- Connects a small servo to a swinging finger that pulls totes, and keeps the pull away from the servo.
- Along the common axis, from the rear face of a 10 × 15 mm thrust washer: the finger's 10 mm shank ends at 13 mm and has a 3 mm cross hole at 7 mm.
- The servo's 9 mm shaft begins at 15 mm. A 3 mm slot across it is open toward the finger and ends at 24 mm. The servo's body starts at 29 mm.
- The axis lies 8 mm from an arm's flat face.
- Torque: 1.5 N·m, 2.5 at peak.
- The finger pulls the part against the washer with up to 425 N if one finger takes the whole load.
- The servo shaft must feel no thrust or bending.
- 3 × 14 mm spring pins are in stock. 2,000 a year.

A short tube does both jobs: its end face is the thrust collar, and its bore joins the two shafts. A pin at 7 mm fixes it to the finger. A second pin at 20 mm slides in the servo shaft's slot, so it passes torque but neither thrust nor bending. This one can't be a stock spring pin: that is 3.3 to 3.5 mm across when free, and between the tube's walls it would spring open and grip the 3 mm slot. It must be a solid 3 h8 × 14 mm pin, fixed in its holes with retaining compound that cures before the servo goes on.

The 14 mm outside matches the stock pins and leaves 1 mm to the arm. The bore is 10.1 mm, and the 26 mm length ends 3 mm short of the servo.

The wall is 1.95 mm. At 2.5 N·m a pin presses on it with about 208 N, or 36 MPa; 425 N of thrust shared by both walls gives the same. On the washer that thrust is 6 MPa. S235 is ample.

It is drilled and parted from bright bar, faced, cross-drilled in a jig so both pins are parallel, tumbled and zinc plated.

The model, in FreeCAD:

```python
"""Coupling. Pinned to the finger, it is also its thrust collar"""

import FreeCAD as App
import Part
from FreeCAD import Vector

X = Vector(1, 0, 0)
FINGER_D = 10
COUPLING_D = 14
COUPLING_BORE = FINGER_D + 0.1
COUPLING_PIN_D = 3
COUPLING_L = 26
COUPLING_PINS = (7, 20)

coupling = Part.makeCylinder(COUPLING_D / 2, COUPLING_L)
coupling = coupling.cut(Part.makeCylinder(COUPLING_BORE / 2, COUPLING_L))
for z in COUPLING_PINS:
    coupling = coupling.cut(Part.makeCylinder(COUPLING_PIN_D / 2, 2 * COUPLING_D, Vector(-COUPLING_D, 0, z), X))

result = coupling
Part.show(result)
```
